- Cover over the paint side of a pressure regulator, 18 bar; it carries the valve and outlet. Abrasive paint, thinners. 2,000 a year.
- Datum: centre of its flat sealing face, z up.
- Diaphragm clamped against it from 67 to 93.5 mm diameter, bending at 67.
- Six 1/4-20 × 25.4 mm screws, 81 mm circle, first at 30°, 11 kN each. Tapped metal starts at z −5.3; engage 9 mm.
- Stem: 49 mm head, 18 mm crown topping at z 7.8; stop it after 1.7 mm.
- Valve seat and gasket: 13 mm diameter, 4 mm thick together, on a ledge at z 13 round an 8 mm throat. A 3/4-20 UNEF fitting clamps them. Its 14.1 mm toe, 2 mm long, carries a 1.5 mm cord O-ring.
- Outlet fitting: 7/16-20, mouth at (15, −23.5, 23.5), rising 42° toward +x, gasket 16.5 mm deep.
- Later dump valve: 10-32 screws at (±24, 27.5, 23), closed port at (0, 28, 15.5), leaning 15° toward +y.

Slanted bosses and leaning posts on a thin shell call for a casting. Investment casting in 304 stainless suits the paint and 2,000 a year; faces, bores and threads are machined after.

- The roof is at z 9.5, which stops the crown. The dome above is about 4 mm thick: as a clamped plate, 0.75 × 1.8 × (33.5/4)² = 95 MPa, against a yield of 205.
- The 67 mm edge has a 1 mm radius for the diaphragm to bend over.
- Pads put five screw heads at z 8, leaving 12.1 mm of thread engaged. The sixth, at the dump port, sits on the 4.5 mm flange, out of the valve's way.
- The O-ring bore is 16.7 mm, which squeezes the cord to 1.3 mm. A 45° funnel below it leads the seat in.
- The outlet bore meets the chamber off centre, so flushing flow leaves the chamber tangentially.

One weakness: 11 kN under a 9.5 mm head is 318 MPa, so the flange yields locally there.

The part in build123d (millimetres):

```python
"""Bowl."""

from collections import namedtuple
from math import radians, tan
from build123d import *

INCH = 25.4
Thread = namedtuple("Thread", "d pitch core")  # major diameter, pitch, tap drill
POST_THREAD = Thread(4.8, INCH / 32, 4.0)  # 10-32 UNF, for a dump valve
UNION_THREAD = Thread(19.05, INCH / 20, 17.8)  # 3/4-20 UNEF; the boss has room for 5.5 turns
PORT_THREAD = STEM_THREAD = Thread(11.11, INCH / 20, 9.9)  # 7/16-20 UNF
BREAK = 0.3  # broken edges
CARBIDE_POINT, HSS_POINT = 140, 118  # drill points
BODY_D = 93.7
SCREW_CIRCLE, SCREW_COUNT, SCREW_START, SCREW_HOLE = 81, 6, 30, 6.8
SCREW_R = SCREW_CIRCLE / 2
SCREW_ANGLES = [SCREW_START + i * 360 / SCREW_COUNT for i in range(SCREW_COUNT)]
CHAMBER_D = 67
FLANGE_T, CAST_R = 4.5, 0.6
FLEX_R = 1  # the edge that the diaphragm bends over
DOME_FOOT_D, CREASE_D, CREASE_Z, DOME_Z = 79, 73, 10, 13
PAD_D, PAD_Z, PAD_ROOT_W, SPOT_D = 10, 8, 13.5, 10.5
LOW_ANGLE = 90  # the screw behind the closed boss has no pad; it sits on the full flange, not sunk into it
INLET_D, INLET_Z = 25.4, 31
OUTLET_D, OUTLET_AT, OUTLET_RISE = 18.5, (15, -23.5, 23.5), 42
LEAN = 15
POST_D, POST_AT, POST_THREAD_L = 9.5, (24, 27.5, 23), 7
POST_HOLE_L = 9.5
DUMP_D, DUMP_AT = 13, (0, 28, 15.5)
WALL_Z, COVE_R, ROOF_D, ROOF_Z = 4, 2.5, 20, 9.5  # the fluid chamber
THROAT_D, LEDGE_Z, POCKET_D, POCKET_Z = 8, 13, 13.3, 16
SEAL_D, SEAL_Z, UNION_THREAD_Z = 16.7, 20.3, 22.1
LEAD_IN = 20  # degrees, for the O-ring
PORT_THREAD_L, PORT_L, PASSAGE_D, PASSAGE_L = 14.5, 16.5, 5, 30  # the tap's lead leaves 11.8 of full thread
OUTLET_FACE = Plane(Pos(OUTLET_AT) * Rot(0, 90 - OUTLET_RISE, 0))
DUMP_FACE = Plane(Pos(DUMP_AT) * Rot(-LEAN, 0, 90))
POST_FACES = [Plane(Pos(side * POST_AT[0], *POST_AT[1:]) * Rot(-LEAN, 0, 0)) for side in (1, -1)]
SCREW_SEATS = [Rot(0, 0, a) * Pos(SCREW_R, 0, FLANGE_T if a == LOW_ANGLE else PAD_Z) * Rot(0, 0, -a) for a in SCREW_ANGLES]


def drill_point(d, angle=CARBIDE_POINT):
    return d / 2 / tan(radians(angle / 2))


def lead_in(d0, d1):
    return (d0 - d1) / 2 / tan(radians(LEAD_IN))


def drilled(d, depth, top=0, angle=CARBIDE_POINT):
    """The floor of a drilled hole, as (diameter, z) points."""
    return [(d, top - depth), (0, top - depth - drill_point(d, angle))]


def section(points, plane=Plane.XY):
    """Half the section of a turned shape about the plane's z, from (diameter, z) points."""
    return Face(Wire.make_polygon([plane.from_local_coords((d / 2, 0, z)) for d, z in points]))


def circle_at(part, d, z):
    return min(part.edges().filter_by(GeomType.CIRCLE), key=lambda e: abs(2 * e.radius - d) + abs(e.arc_center.Z - z))


def tapped_hole(face, thread, thread_l, rest):
    """A hole sunk into a face: its thread, then the (diameter, z) points below it."""
    with BuildPart() as hole:
        points = [(0, 1), (thread.d, 1), (thread.d, -thread_l), (thread.core, -thread_l), *rest]
        revolve(section(points, face), Axis(face.origin, face.z_dir))
    return hole.part


def slanted_boss(face, d):
    """A round boss under a slanted face, filled straight down to the flange on its overhanging side."""
    reach = (face.origin.Z - FLANGE_T) / face.z_dir.Z
    top, drop = face.origin, Vector(0, 0, FLANGE_T - face.origin.Z)
    disc = Face(Wire.make_circle(d / 2, face))
    upper, lower = (disc.split(Plane(top, z_dir=face.x_dir), keep) for keep in (Keep.BOTTOM, Keep.TOP))
    web = Face(Wire.make_polygon([p - face.y_dir * d / 2 for p in (top, top + drop, top - face.z_dir * reach)]))
    with BuildPart() as boss:
        extrude(upper, reach, dir=-face.z_dir)
        extrude(web, d, dir=face.y_dir)
        extrude(lower, drop.length, dir=drop)
        split(bisect_by=Plane.XY.offset(FLANGE_T))
    return boss.part


def bowl_casting():
    """The bowl before its holes and seats are cut."""
    with BuildPart() as pads:
        with BuildSketch(Plane.XY.offset(FLANGE_T)):
            with Locations([Rot(0, 0, a) * Pos(SCREW_R, 0) for a in SCREW_ANGLES if a != LOW_ANGLE]):
                Circle(PAD_D / 2)
                root = CREASE_D / 2 - SCREW_R - 1
                Polygon((0, PAD_D / 2), (root, PAD_ROOT_W / 2), (root, -PAD_ROOT_W / 2), (0, -PAD_D / 2), align=None)
        extrude(amount=CREASE_Z - FLANGE_T)
        revolve(section([(0, 0), (BODY_D, 0), (BODY_D, PAD_Z), (DOME_FOOT_D, PAD_Z), (CREASE_D, CREASE_Z), (0, CREASE_Z)]),
                Axis.Z, mode=Mode.INTERSECT)
    with BuildPart() as bowl:
        revolve(section([(0, 0), (BODY_D, 0), (BODY_D, FLANGE_T), (DOME_FOOT_D, FLANGE_T), (CREASE_D, CREASE_Z),
                         (INLET_D, DOME_Z), (INLET_D, INLET_Z), (0, INLET_Z)]), Axis.Z)
        fillet([circle_at(bowl, d, z) for d, z in ((BODY_D, FLANGE_T), (DOME_FOOT_D, FLANGE_T), (INLET_D, DOME_Z))], CAST_R)
        add(slanted_boss(DUMP_FACE, DUMP_D))
        fillet(bowl.edges(Select.NEW) + bowl.faces().filter_by(DUMP_FACE).edges(), CAST_R)
        add(slanted_boss(OUTLET_FACE, OUTLET_D))
        add(pads.part)
        with BuildSketch(*POST_FACES):
            Circle(POST_D / 2)
        extrude(amount=FLANGE_T - POST_AT[2])
        revolve(section([(0, 0), (CHAMBER_D, 0), (CHAMBER_D, WALL_Z), (ROOF_D, ROOF_Z), (0, ROOF_Z)]), Axis.Z, mode=Mode.SUBTRACT)
        fillet(circle_at(bowl, CHAMBER_D, WALL_Z), COVE_R)
    return bowl.part


INLET_BORE = [(UNION_THREAD.core, SEAL_Z + lead_in(UNION_THREAD.core, SEAL_D)), (SEAL_D, SEAL_Z),
              (SEAL_D, POCKET_Z + (SEAL_D - POCKET_D) / 2), (POCKET_D, POCKET_Z), (POCKET_D, LEDGE_Z), (THROAT_D, LEDGE_Z)]

with BuildPart() as bowl:
    add(bowl_casting())
    fillet(circle_at(bowl, CHAMBER_D, 0), FLEX_R)
    chamfer(circle_at(bowl, INLET_D, INLET_Z), BREAK)
    add(tapped_hole(Plane.XY.offset(INLET_Z), UNION_THREAD, INLET_Z - UNION_THREAD_Z,
                    [(d, z - INLET_Z) for d, z in [*INLET_BORE, (THROAT_D, 0), (0, 0)]]), mode=Mode.SUBTRACT)
    add(tapped_hole(OUTLET_FACE, PORT_THREAD, PORT_THREAD_L,
                    [(PORT_THREAD.core, -PORT_L), (PASSAGE_D, -PORT_L), *drilled(PASSAGE_D, PASSAGE_L)]), mode=Mode.SUBTRACT)
    for face in POST_FACES:
        add(tapped_hole(face, POST_THREAD, POST_THREAD_L, drilled(POST_THREAD.core, POST_HOLE_L, angle=HSS_POINT)), mode=Mode.SUBTRACT)
    with Locations(SCREW_SEATS):
        Cylinder(SPOT_D / 2, CREASE_Z, align=(Align.CENTER, Align.CENTER, Align.MIN), mode=Mode.SUBTRACT)
        Hole(SCREW_HOLE / 2, PAD_Z)

result = bowl.part
```
